To cross a yard, a drone is tipped back onto two small wheels behind its skids. Each wheel, 65 mm across, turns on a sleeve 22 mm long with an M5 bolt through it, and one of these parts on either side ties that bolt to the bent 22 mm skid tube. From the wheel's axle, with x toward the skid and y up, the tube takes two M5 bolts at (80, 23) and (96, -21). The ground is 45 mm below the axle when the drone stands. A full drone of 60 kg puts about 147 N on each part. Mud, water and fertiliser get everywhere. 80,000 a year are wanted.

Three holes in one plane call for a flat blank: sleeve and tube are both 22 mm thick, so nothing needs bending. A compound die blanks and pierces it in one stroke from 2.5 mm 5052, an alloy that resists corrosion, and it is then anodised. The holes are 5.5 mm. The outline is narrow round the axle, 22 mm high, and widens toward the two tube bolts, where the bending grows. About 52 mm from the axle it is 28 mm high: 147 N x 52 mm over 327 mm³ is 23 MPa. Its lowest corner stays about 11 mm off the ground. Corners are rounded to 8 mm. Being flat, the same plate serves both faces of both skids.

The model, in FreeCAD:

```python
"""Wheel plate."""

import math

import FreeCAD as App
import Part
from FreeCAD import Vector

CLEAR = {3: 3.4, 4: 4.5, 5: 5.5, 6: 6.6}  # ISO 273 medium clearance holes
LEG_BEND = 50
HOOP = [(355, 439), (466, 0), (322, 0), (238, 55), (-150, 55), (-232, 0), (-368, 0), (-228, 320)]
WHEEL_AT = (-421, 34)
WHEEL_PLATE = 2.5
WHEEL_CORNER = 8
WHEEL_BOLTS = (172, 228)


def sin(angle):
    return math.sin(math.radians(angle))


def cos(angle):
    return math.cos(math.radians(angle))


def wheel_bolts():
    (x0, _), (x1, y1) = HOOP[-2:]
    centre = x0 + LEG_BEND / math.tan(math.atan2(y1, x1 - x0) / 2)
    return [(centre + LEG_BEND * cos(a), LEG_BEND + LEG_BEND * sin(a)) for a in WHEEL_BOLTS]


def wheel_plate_holes():
    return [(x - WHEEL_AT[0], y - WHEEL_AT[1]) for x, y in (WHEEL_AT, *wheel_bolts())]


def wheel_plate_corners():
    _, (x1, y1), (x2, y2) = wheel_plate_holes()
    return [(-11, -11), (x2 - 30, -13), (x2 - 2, y2 - 13), (x2 + 15, y2 - 4), (x1 + 7, y1 + 13), (x1 - 10, y1 + 10), (x1 - 28, 15), (-11, 11)]


corners = [Vector(x, y, 0) for x, y in wheel_plate_corners()]
part = Part.Face(Part.makePolygon(corners + corners[:1])).extrude(Vector(0, 0, WHEEL_PLATE))
upright = [e for e in part.Edges if e.BoundBox.ZLength > WHEEL_PLATE / 2]
part = part.makeFillet(WHEEL_CORNER, upright)

holes = [Part.makeCylinder(CLEAR[5] / 2, WHEEL_PLATE + 2, Vector(x, y, -1)) for x, y in wheel_plate_holes()]
result = part.cut(holes)
Part.show(result)
```
